In the robot's head, a bought spline shaft hangs from a 6902 ball bearing. The shaft is 16 mm across with two ball grooves about 3 mm wide, and is turned down to 15 mm at its top. The step between the two is therefore only 0.5 mm high and is interrupted by the grooves.

The bearing's inner ring has a 15 mm bore, a 19.2 mm outside and rounded edges of at least 0.3 mm. A nut above it clamps it downward with about 1 kN. We need a piece between step and bearing that gives the inner ring a proper seat.

It turns with the shaft inside a fixed 24 mm hole and may be up to 5 mm high. One per robot, 200 a year.

The bearing can't sit on the step directly: its rounded edge would use up 0.3 of the 0.5 mm, and the grooves interrupt the rest. A ring with a square corner uses the whole step, but only if the corner at the step's foot is cut clear. Turning leaves a small radius there, and the ring's sharp edge would ride on it instead of lying flat. The shaft as drawn has no relief, so before it is ordered its designer must add a groove right beside the step, 1 mm wide and 0.3 mm deep into the 15 mm part. The ring covers it, and the other 2 mm of its bore still centre it on the shaft.

The bore is 15 mm and keeps its sharp edges. For that reason the ring is not tumbled, and neither edge is chamfered. The remaining contact is about 22 mm², so the nut's 1 kN presses with 46 MPa.

The outside is 19 mm, just within the inner ring's 19.2 mm. The ring supports nearly its full face, keeps off the seal, and has 2.5 mm of air in the fixed hole. A height of 3 mm keeps it stiff where it bridges the grooves.

It is turned from 303 stainless bar and parted off. With no coating, the two faces stay as flat and parallel as the lathe leaves them.

The part in FreeCAD (millimetres):

```python
"""Abutment ring."""

import FreeCAD as App
import Part
from FreeCAD import Vector

BEARING_6902 = (15, 19.2, 28, 7)
ABUTMENT = (19, BEARING_6902[0], 3)


def make_tube(d, bore, length):
    outer = Part.makeCylinder(d / 2, length, Vector(0, 0, 0))
    return outer.cut(Part.makeCylinder(bore / 2, length, Vector(0, 0, 0)))


result = make_tube(*ABUTMENT)
Part.show(result)
```
